- Closes and holds each end of a track roller's fixed axle.
- The axle is 30 mm, with an M12 thread 25 mm deep in each end, and lies across two flat walls.
- One end is necked to 22 mm; its face lies 0.5 mm below the wall's outside, and its shoulder must be drawn tight against the wall's inside.
- The other end fills a 30 mm hole, level with the wall.
- Room: other plates begin 28 mm from the axle's centre, and the wall itself ends at 30 mm. At the rear roller's necked end that plate is welded to the wall, so a weld runs along its edge.
- Sideways scrubbing of the track pushes the axle endways with up to 8 kN.
- Mud, water, stones.
- 1,800 a year.

A plain disc with one bolt does both jobs. At the necked end it spans the 0.5 mm gap, so the bolt's pull clamps the wall between disc and shoulder; that fixes the axle endways and stops it turning. At the other end it covers the hole and keeps grit out of the fit.

Its diameter is 42 mm: a 6 mm lap round the 30 mm hole, and 7 mm clear of the nearest plate. The weld at the rear roller's necked end needs that room: a 5 mm fillet reaches to 28 - 5 = 23 mm from the centre, which leaves 2 mm to the disc's edge. With a 10 mm lap the disc would be 50 mm across, overlap the weld by 2 mm and not clamp flat. The necked end's disc takes the endways push at the rim of its 22 mm hole. With 8 mm of S355 that is slight, 8,000 / (π × 22 × 8) = 14 MPa in shear, and the disc stays flat under a tight M12. An M12 × 25 then has at least 16.5 mm in the axle.

Laser-cut with its 13.5 mm hole, it needs no turning, and both ends take the same piece.

The part in FreeCAD (millimetres):

```python
"""Pin cap 30."""

import FreeCAD as App
import Part
from FreeCAD import Vector

CLEAR = {3: 3.4, 4: 4.5, 5: 5.5, 6: 6.6, 8: 9, 10: 11, 12: 13.5, 16: 17.5}
AXLE = 30
PIN_BOLT = 12
CAP_RIM = 6  # stays clear of the weld at the rear roller
CAP_T = 8

d = AXLE

cap = Part.makeCylinder(d / 2 + CAP_RIM, CAP_T)
cap = cap.cut(Part.makeCylinder(CLEAR[PIN_BOLT] / 2, CAP_T))

result = cap
Part.show(result)
```
